Three wires, each 1.0 mm across and lying side by side, leave a small servo through its end wall, and they need a soft entry that stops chafing and passes a 10 N tug on the lead into the case. The wall is 0.9 mm thick, with a 4.4 × 2.3 mm opening that splits along a seam, so the piece is laid in before the case closes; measured from the wall's outer face, a circuit board starts 2.6 mm inward, and a bracket leaves a slot 6.2 mm wide and 4.4 mm deep outside. 30,000 a year.

The opening splits, so the entry can be wider on both sides of the wall than in it. TPE is soft enough to grip and is moulded in one shot, with a slide for the passage.

The neck is 4.4 × 2.6 mm in an opening 2.3 mm high. Closing the case squeezes it by 0.3 mm, and the 1.05 mm passage closes onto the 1.0 mm wires.

This grip falls about 8 N short of the 10 N tug. The TPE above and below the wires goes from 1.55 to 1.3 mm, a strain of 16%. At a modulus of about 5 MPa it presses with 0.8 MPa on 2.7 mm² a side, and at a friction of 0.5 the wires slip at about 2 N. So the lead is also glued to the board beside its solder holes, over at least 5 mm, before the case closes: 10 N on 3 × 5 mm is 0.7 MPa, and the board passes it on to the case's screw posts.

Inside, a keeper 1.5 mm thick laps the opening by 1 mm all round. If the wires held in the grommet, a 10 N tug would spread over 17 mm², about 0.6 MPa; but they slip first, and the keeper only holds the grommet against their drag of 2 N. The keeper ends 2.4 mm behind the outer face, just short of the board.

Outside, a 5.8 × 3.5 mm flange covers the opening's edges. A nose tapers from it over 2.2 mm, so the wires bend gradually, and a small chamfer at the mouth keeps them off a sharp edge.

CAD program (CadQuery, mm):

```python
"""Grommet. The lead runs along x; x = 0 is the outside of the end wall."""

import cadquery as cq

WALL = 0.9
FIT = 0.05
WIRE_D = 1.0
FLANGE, FLANGE_T = (5.8, 3.5), 1.2
NOSE_ROOT, NOSE_TIP, NOSE_L = (4.8, 2.6), (4.3, 2.2), 2.2
NOTCH, SQUEEZE, KEEPER_T, KEEPER_LAP = (4.4, 2.3), 0.3, 1.5, 1.0
PASSAGE, PASSAGE_LEAD_IN = (3 * WIRE_D + FIT, WIRE_D + FIT), 0.15

flange = (
    cq.Workplane("YZ")
    .box(*FLANGE, FLANGE_T, centered=(True, True, False))
    .edges("|X").fillet(0.3)
    .faces(">X").edges().fillet(0.2)
)

nose_root = cq.Sketch().rect(*NOSE_ROOT).vertices().fillet(0.4)
nose_tip = cq.Sketch().rect(*NOSE_TIP).vertices().fillet(0.4)
nose = (
    cq.Workplane("YZ", origin=(FLANGE_T, 0, 0))
    .placeSketch(nose_root, nose_tip.moved(cq.Location(cq.Vector(0, 0, NOSE_L))))
    .loft(ruled=True)
    .faces(">X").edges().fillet(0.2)
)

# the notch squeezes the neck onto the wires; the keeper inside stops the grommet from being pulled out
# the lead's pull goes into the board, to which the wires are glued
neck = cq.Workplane("YZ").rect(NOTCH[0], NOTCH[1] + SQUEEZE).extrude(-WALL)
keeper = (
    cq.Workplane("YZ")
    .workplane(offset=-WALL)
    .rect(NOTCH[0] + 2 * KEEPER_LAP, NOTCH[1] + 2 * KEEPER_LAP)
    .extrude(-KEEPER_T)
    .edges("|X").fillet(0.3)
)
passage = cq.Workplane("YZ").slot2D(*PASSAGE).extrude(FLANGE_T + NOSE_L, both=True)

grommet = flange.union(nose).union(neck).union(keeper).cut(passage)
mouth = grommet.faces(">X").val().innerWires()[0]
grommet = grommet.newObject(mouth.Edges()).chamfer(PASSAGE_LEAD_IN)

result = grommet
```
